A drone's camera tilts between two cheeks of a yoke. A motor of 24 mm diameter and 16 g drives it on one side; this part supports it on the other. Distances are from the cheek's inner face, along the tilt axis.

- It is fixed to the cheek, which is 2.5 mm thick and has three clearance holes for M2 screws on a 14 mm circle.
- The camera's flank is at 11 mm and turns from -90° to +35°.
- A 683 ball bearing (3 × 7 × 3 mm) sits in that flank, from 11 to 14 mm.
- The camera weighs about 120 g; half of it rests here, at up to 2.4 g.
- The yoke should balance about its middle, so that the roll motor need not hold a steady torque.
- It slides into the bearing sideways during assembly.
- 4,000 a year, exposed to weather.

Balance shapes this part more than load does. The bearing takes only 0.06 × 9.81 × 2.4 = 1.4 N, so a thin bracket would do. A solid aluminium disc 24 mm across and 10.4 mm long weighs about 12.7 g, close to the motor's 16 g opposite, and repeats its outline.

Everything is round about one axis, so it is turned from 6061-T6 bar and then tapped from behind. Three M2 threads, 4 mm deep, take screws through the cheek.

The disc stops 0.6 mm short of the turning camera. From it a 4.2 mm shoulder runs to 10.95 mm, where it faces the bearing's inner ring only. The spigot beyond is 2.97 mm in diameter, 0.03 mm under the bore. It slides in easily and leaves room for retaining compound. It ends at 14 mm with a chamfer, flush with the bearing.

The part in FreeCAD (millimetres):

```python
"""Tilt trunnion."""

import FreeCAD as App
import Part
from FreeCAD import Vector
from math import cos, radians, sin

GIMBAL_D = 24
GIMBAL_H = 11
GIMBAL_PCD = 14
Z = Vector(0, 0, 1)


def polar(r, angle):
    return (r * cos(radians(angle)), r * sin(radians(angle)))


def circle_of(pcd, count):
    return [polar(pcd / 2, 360 * k / count) for k in range(count)]


def holes(spots, way, d, depth):
    return [Part.makeCylinder(d / 2, depth, Vector(*spot), way) for spot in spots]


def at_z(spots, z):
    return [(x, y, z) for x, y in spots]


def turned(profile):
    """A profile of (r, z) corners, revolved about z."""
    points = [Vector(r, 0, z) for r, z in profile]
    face = Part.Face(Part.makePolygon(points + points[:1]))
    return face.revolve(Vector(0, 0, 0), Z, 360)


TRUNNION = [(GIMBAL_D / 2, 0), (GIMBAL_D / 2, GIMBAL_H - 0.6), (2.1, GIMBAL_H - 0.6), (2.1, GIMBAL_H - 0.05), (1.485, GIMBAL_H - 0.05), (1.485, GIMBAL_H + 2.7), (1.185, GIMBAL_H + 3)]

trunnion = turned([(0, 0), *TRUNNION, (0, TRUNNION[-1][1])])
trunnion = trunnion.cut(holes(at_z(circle_of(GIMBAL_PCD, 3), 0), Z, 2, 4))
trunnion = trunnion.cut(holes(at_z(circle_of(GIMBAL_PCD, 3), 0), Z, 1.6, 5.5))

result = trunnion.removeSplitter()
Part.show(result)
```
